A small green light on an audio unit's front shows incoming data. The LED sits too far back to be seen, so its light must be brought to the surface.
- The panel is 3 mm thick, with a slot 5.5 x 2.5 mm, ends fully rounded.
- The LED is 3 mm across, on the slot's axis; its tip is 6.2 mm behind the panel's rear face. It must not be touched.
- A plate behind the panel has a pocket 13.4 x 8.4 mm, 1.5 mm deep, open toward the panel and centred on the slot. The pocket's 1.5 mm back wall has the same slot.
- The part may not fall out either way, and should need no fastener.
- Fingers wipe over the front. 4,000 a year.

Light has to travel about 9 mm from the LED to the panel's face, through two slots in line. A clear bar does that, moulded in green acrylic in a polished tool.

The bar is 5.1 x 2.1 mm, 0.2 mm clear of the slots on each side. It runs 3 mm forward, to end flush with the panel's face, and 5.3 mm back, to stop about 0.9 mm short of the LED. Both halves taper by 1 degree away from the panel's rear face, where the mould parts.

At that face sits a flange of 12 x 7 mm. It cannot pass the panel's slot, and at 1.5 mm thick it fills the pocket's depth, so the plate holds it without glue or clip. The pocket leaves 0.7 mm round the flange, which gives room for the stub of the gate. There the gate mark is hidden and out of the light's path.

CAD program (CadQuery, mm):

```python
"""Lamp guide."""

import cadquery as cq

PANEL_T = 3
LAMP_HOLE = (5.5, 2.5)
LAMP_FLANGE = (12, 7)
WALL = 1.5
DRAFT = 1
PLAY = 0.2

pipe = cq.Workplane("XY").slot2D(*[s - 2 * PLAY for s in LAMP_HOLE])
flange = cq.Workplane("XY").rect(*LAMP_FLANGE).extrude(-WALL).edges("|Z").fillet(1)

guide = (
    flange
    .union(pipe.extrude(PANEL_T, taper=DRAFT, combine=False))
    .union(
        cq.Workplane("XY")
        .slot2D(*[s - 2 * PLAY for s in LAMP_HOLE])
        .extrude(-5.3, taper=DRAFT)
    )
)

result = guide
```
